The mast of a small survey boat lifts off for transport. This part ends the mast's tube, plugs into a foot on the deck and carries the mast's half of a cable connector.

- Tube: aluminium, 25.4 mm outside, 22.2 mm inside.
- Foot: 17 mm bore, 35 mm deep down to the deck's connector. An M5 thumb screw with a cone point, 2.5 mm at its tip, enters from the side 18 mm below the foot's top. It must lock the mast and set its direction.
- Connector plug: 11.2 mm in diameter. Its 22 mm body sits inside this part, level with the lower end, and must float 0.4 mm sideways. Its side has a keyway 3.6 mm wide, 2.6 mm high and 1.8 mm deep, centred 7 mm above that end and opposite the thumb screw, for something to retain it. The connector is keyed and mates only in that direction.
- Two 4 mm cables run up the mast.
- A knock gives 5.6 N m at the foot's top.
- Outdoors, wet. 25 a year.

Apart from two cross holes, all faces are round and share one axis, so I turn the spigot from 6061-T6 bar and anodise it all over, 10 µm thick. Powder would have to be masked off the fitted and glued faces, and bare aluminium can corrode and seize in the wet foot. The sizes below are over the film.

Its lower end is 16.94 mm in diameter and 34 mm long: 0.06 mm of play in the foot, and 1 mm short of the deck's connector. A collar of 25.4 mm, 2 mm thick, rests on the foot. Above it, 24 mm at 22.1 mm diameter is bonded into the tube.

The plug's room is 12 mm in diameter and 22 mm deep, which gives the 0.4 mm of float. From there a 9.5 mm bore takes the two cables. A cross hole on one side holds a pressed 2 mm dowel that enters the plug's keyway.

On the other side, 18 mm below the collar, a 90° countersink with a 2.5 mm hole receives the thumb screw's cone. It locks the mast and leaves only one direction in which it fits.

Just under the collar the section modulus is 430 mm³, so 5.6 N m gives 13 MPa.

The part in build123d (millimetres):

```python
"""Mast spigot. Bonded into the tube; the knob's cone point clamps it in a countersink, which also clocks the mast."""

from build123d import *

MAST_D = 25.4
KNOB_DROP = 18
SOCKET_BORE = 17
KNOB_TIP = 2.5
KNOB_L = 8
LEAD_IN = 0.6
SPIGOT_D, SPIGOT_BORE, SPIGOT_L, SPIGOT_GLUED, SPIGOT_COLLAR, SPIGOT_PLAY = 22.1, 9.5, 34, 24, 2, 0.06
DOCK_PLUG_L = 22
DOCK_ROOM = 12
DOCK_PIN = (2, 4)
DOCK_PIN_DROP = 27
PIN_GRIP = 0.02
ON, HANGING = (Align.CENTER, Align.CENTER, Align.MIN), (Align.CENTER, Align.CENTER, Align.MAX)
FLIP = Rot(0, 180, 0)
KNOB_SEAT = (SOCKET_BORE - SPIGOT_PLAY - (5 - KNOB_TIP)) / 2  # from the mast's axis to the knob's tip
DOCK_PIN_HOLE = Pos((SPIGOT_PLAY - SOCKET_BORE) / 2, 0, -DOCK_PIN_DROP) * Rot(0, -90, 0)

with BuildPart() as spigot:
    Cylinder((SOCKET_BORE - SPIGOT_PLAY) / 2, SPIGOT_L, align=HANGING)
    Cylinder(MAST_D / 2, SPIGOT_COLLAR, align=ON)
    Cylinder(SPIGOT_D / 2, SPIGOT_COLLAR + SPIGOT_GLUED, align=ON)
    chamfer([spigot.edges().sort_by(Axis.Z)[k] for k in (0, -1)], LEAD_IN)
    with Locations(Pos(0, 0, -SPIGOT_L) * FLIP):
        CounterBoreHole(SPIGOT_BORE / 2, DOCK_ROOM / 2, DOCK_PLUG_L)
    with Locations(DOCK_PIN_HOLE):
        Hole((DOCK_PIN[0] - PIN_GRIP) / 2, DOCK_PIN[1])
    with Locations(Pos(KNOB_SEAT, 0, -KNOB_DROP) * Rot(0, 90, 0)):
        Cylinder(KNOB_TIP / 2, KNOB_L, mode=Mode.SUBTRACT)
        Cone(KNOB_TIP / 2, KNOB_TIP / 2 + 2, 2, align=ON, mode=Mode.SUBTRACT)

result = spigot.part
```
